The guard of an inspection machine is 800 mm deep and built from 30 x 30 mm members; this is the upper one on each side, 20 a year. Measured from its middle, it lies on top of upright posts at 385 mm to front and rear and at 255 mm to the front, and corner brackets with M6 screws join it to each of them from below. Cross members end against its inner face at the same three places. A side panel is screwed to its outer face with M5 at the middle and at 385 mm each way. The roof, about 15 kg over both sides, is screwed to its top with M5 at the middle and at 375 mm each way. Each end is closed by a 3 mm plastic cap with a 7 mm sprung peg. The guard's rear panel lies flat against the rear cap and the rear posts.

Nine screws in three faces would mean drilling and tapping a plain tube from three sides. Slotted 30 x 30 mm profile in 6063 needs none of that. Spring-loaded nuts drop into its 8 mm slots wherever a bracket, panel or roof screw falls, and they can be shifted when a panel doesn't quite line up.

The rail is therefore only a saw cut from anodised bar, 794 mm long. Two 3 mm caps bring it to the guard's 800 mm, and their pegs spring into the profile's 6.8 mm core hole.

It runs over the posts, not between them. The posts carry the roof's weight in compression, about 70 N a side, and the brackets only keep the corners square. Both ends stay free of threads, as nothing is screwed into them. The cut must be square, but a millimetre in length isn't critical, as long as the rear cap is set flush with the rear post before the brackets are tightened. The rear panel lies against both, and a cap that stood out would hold it off. Any error then shows at the front, where nothing meets the cap.

The model, in OpenSCAD:

```openscad
// Top side rail, drawn along z from its front end at z = 0; the middle, from which the brief measures, is at z = 397.

$fn = 96;

CELL_D = 800;
BAR = 30;
BAR_R = 2;
BAR_CORE = 6.8;
SLOT_W = 8.2;
SLOT_LIP = 2.1;
SLOT_ROOM = 16.5;
SLOT_SIDE = 5;
SLOT_DEEP = 9;
BAR_CAP_T = 3;
TOP_SIDE_L = CELL_D - 2 * BAR_CAP_T;
eps = 0.01;

// One T-slot, in the face at +y.
module slot_outline() {
    face = BAR / 2;
    floor_w = SLOT_ROOM / 2 - (SLOT_DEEP - SLOT_SIDE);
    half = [
        [SLOT_W / 2, face + eps],
        [SLOT_W / 2, face - SLOT_LIP],
        [SLOT_ROOM / 2, face - SLOT_LIP],
        [SLOT_ROOM / 2, face - SLOT_SIDE],
        [floor_w, face - SLOT_DEEP]
    ];
    polygon(concat(half, [for (i = [len(half) - 1 : -1 : 0]) [-half[i][0], half[i][1]]]));
}

module bar(length) {
    linear_extrude(length)
        difference() {
            offset(r = BAR_R)
                square(BAR - 2 * BAR_R, center = true);
            circle(d = BAR_CORE);
            for (a = [0 : 90 : 270])
                rotate(a)
                    slot_outline();
        }
}

bar(TOP_SIDE_L);
```
